- Ties a conveyor's side wall to the cross beam of a leg. Two to a leg, three legs, 60 a year.
- Datum: midway between two M10 bolts, 50 mm apart and level, on the wall's outer face.
- The wall's lower edge is 39 mm below the datum.
- The beam is 80 mm square. Its end face stands 31 mm outside the wall, from 117 to 197 mm below the datum.
- The most heavily loaded bracket carries about 480 N downward, with the conveyor full of bottles.
- Spills run down the wall and are wiped off each day.

The load comes down the wall's face and has to reach a beam end that lies 31 mm further out. A strip with two bends makes that step in one piece.

The offset sets the thickness: 480 N × 31 mm = 14.9 N m. Across a strip 90 mm wide and 4 mm thick that gives 14,900/(90 × 4²/6) = 62 MPa, well under the yield of 304. At 3 mm it would be 110 MPa, and the conveyor would sway more.

The upper part lies flat on the wall, with two 11 mm holes and 5 mm corner radii. From 24 to 50 mm below the bolts the strip steps out, and then it runs straight down to 197 mm, level with the beam's underside. It thus covers the beam's whole end and leaves a margin of 5 mm at each side for the weld. The blank is laser-cut and folded with a 5 mm inside radius. Stainless needs no paint where the drink runs.

The model, in FreeCAD:

```python
"""Leg bracket. Origin: between its bolts, on the conveyor's side."""

import math

import FreeCAD as App
import Part
from FreeCAD import Vector

Y = Vector(0, 1, 0)
BOTH = (-1, 1)
CLEAR = {3: 3.4, 4: 4.5, 5: 5.5, 6: 6.6, 8: 9, 10: 11, 12: 13.5, 20: 21}  # clearance holes
LEG_BOLT_X = 25
LEG_W, LEG_T, LEG_R, LEG_CRANK, LEG_LINE = 90, 4, 5, 31, (23, -24, -50, -197)
TOL = 0.001


def holes(shape, d, starts, way, depth):
    """The shape with a round hole from each start."""
    return shape.cut([Part.makeCylinder(d / 2, depth, p, way) for p in starts])


def edges_along_x(shape, corners):
    """The edges across the sheet's width through these corners of its section."""
    return [e for e in shape.Edges
            if any((e.CenterOfMass - Vector(0, c.y, c.z)).Length < TOL for c in corners)]


top, bend_1, bend_2, bottom = LEG_LINE
# The sheet's faces meet this far above and below the corners of its middle line
shift = LEG_T / 2 * math.tan(math.atan2(LEG_CRANK, bend_1 - bend_2) / 2)

x = -LEG_W / 2
front = [
    Vector(x, 0, top),
    Vector(x, 0, bend_1 - shift),
    Vector(x, -LEG_CRANK, bend_2 - shift),
    Vector(x, -LEG_CRANK, bottom),
]
back = [
    Vector(x, -LEG_T, top),
    Vector(x, -LEG_T, bend_1 + shift),
    Vector(x, -LEG_T - LEG_CRANK, bend_2 + shift),
    Vector(x, -LEG_T - LEG_CRANK, bottom),
]
section = Part.Face(Part.makePolygon(front + back[::-1] + front[:1]))
piece = section.extrude(Vector(LEG_W, 0, 0))

# Bends: inside radius, then outside radius
piece = piece.makeFillet(LEG_R, edges_along_x(piece, (back[1], front[2])))
piece = piece.makeFillet(LEG_R + LEG_T, edges_along_x(piece, (front[1], back[2])))

# Top corners
piece = piece.makeFillet(5, [e for e in piece.Edges
                             if abs(e.CenterOfMass.z - top) < TOL
                             and abs(abs(e.CenterOfMass.x) - LEG_W / 2) < TOL])

piece = holes(piece, CLEAR[10], [Vector(s * LEG_BOLT_X, 0, 0) for s in BOTH], Y * -1, LEG_T)

result = piece
Part.show(result)
```
